- Fills the gap where a drone's side arm leaves the removable dome, and gives a smooth transition. Two per aircraft, 60 a year.
- Datum: the point on the arm's axis where it passes the dome's rim; x outward along the arm, z up.
- Arm: 25 wide, 36 high, corners cut by 7.5. It stays when the dome is lifted straight up, and must not be touched.
- Dome: ellipsoid with half axes 151.5 (x), 226.5 (y) and 154 (z), centred at x = -151.4, z = -17. The part is bonded to its outside, round an opening for the arm that is 26 wide and reaches up to z = 18.5. From z = 21 the dome's edge rounds off, with a radius of 3.2, into a flat shelf at z = 23.35.
- The dome's rim is at z = -11; a separate lower fairing begins at z = -11.8.
- A battery seat lies on that shelf, from z = 23.35 up. It has a window over the part, from x = -17.4 to 8.6 and 34 wide; the battery's underside is at z = 28.
- Only wind, rain and handling load it.

It has to sit on a curved shell, go round an arm and lift away with the dome. PA12 powder printing gives that shape directly for 60 pieces a year.

The blend starts 7 mm proud of the arm at the shell and thins to 1.4 mm, 9 mm beyond the rim. The arm's cut-out leaves 0.4 mm all round. From the arm's mid-height down its sides run straight, so the collar rises past the arm's widest part without catching.

The back follows the ellipsoid with a 0.15 mm glue gap. Above z = 21 the dome's rounded edge falls away from it, and the gap widens to about 1.2 mm at the top; it is filled with glue, so that no rain stands in it. The bottom ends level with the rim. The top is cut flat at z = 22.95, 0.4 mm below the level of the battery seat's underside. Uncut, the thick root would reach z = 25; it would stand in the seat's window, 3 mm under the battery, and touch neither. The cut is a precaution, which keeps the collar clear of the seat even without that window.

The model, in CadQuery:

```python
"""Side collar."""

import math
import cadquery as cq

ARM_Z = 383
ARM_W = 25
ARM_H = 36
ARM_FACET = 7.5
GLUE = 0.15  # bond line
RIB_H = 41
DECK_T = 1.5
UPPER_Z = ARM_Z + RIB_H / 2
TOP_Z = UPPER_Z + DECK_T
COLLAR = ((0, 7), (3, 3.7), (6, 2.1), (10, 1.4))  # out from the shell, thickness
COLLAR_GAP = 0.4  # round the arm
SKIN = 1.35
RIM_Z, EGG_DROP = 372, 6  # the egg's centre lies under the rim, which gives the dome its draft
EGG = (151.5, 226.5, 154)  # half axes
RIM = tuple(half * math.sqrt(1 - (EGG_DROP / EGG[2]) ** 2) for half in EGG[:2])
SHELF_Z = TOP_Z + SKIN
NOTCH_R = 8


def arm_section(grow=0):
    """The arm's faceted outline, grown all round and open downwards."""
    w, h, facet = ARM_W / 2 + grow, ARM_H / 2 + grow, ARM_FACET + grow * (2 - math.sqrt(2))
    corners = [
        (w, -ARM_H),
        (w, h - facet),
        (w - facet, h),
        (facet - w, h),
        (-w, h - facet),
        (-w, -ARM_H),
    ]
    return cq.Sketch().polygon([*corners, corners[0]]).vertices("not <Y").fillet(4 + grow)


def egg(grow):
    """The dome's outer body, grown all round."""
    x, y, z = ((half + grow) / 100 for half in EGG)
    ball = cq.Workplane("XY").sphere(100).rotate((0, 0, 0), (0, 1, 0), 90)
    stretch = cq.Matrix([[x, 0, 0, 0], [0, y, 0, 0], [0, 0, z, 0]])
    body = cq.Workplane(obj=ball.val().transformGeometry(stretch))
    return body.translate((0, 0, -EGG_DROP))


def root_blend():
    """The blend from the shells to an arm; its origin is where the arm's axis passes the rim, x along the arm."""
    sections = []
    for out, thick in COLLAR:
        outline = cq.Workplane("YZ", origin=(out - 1, 0, 0)).rect(ARM_W + 2 * thick, ARM_H + 2 * thick).val()
        sections.append(outline.fillet2D(NOTCH_R + thick, outline.Vertices()))
    blend = cq.Workplane("YZ", obj=cq.Solid.makeLoft(sections))
    return blend.faces("<X").wires().toPending().extrude(-18)


bottom = RIM_Z - ARM_Z
top = SHELF_Z - ARM_Z - 0.4  # under the battery seat

result = (
    root_blend()
    .intersect(
        cq.Workplane("XY", origin=(0, 0, bottom)).box(100, 100, top - bottom, centered=(True, True, False))
    )
    .cut(egg(GLUE).translate((-RIM[0], 0, RIM_Z - ARM_Z)))
    .cut(cq.Workplane("YZ").placeSketch(arm_section(COLLAR_GAP)).extrude(50, both=True))
)
```
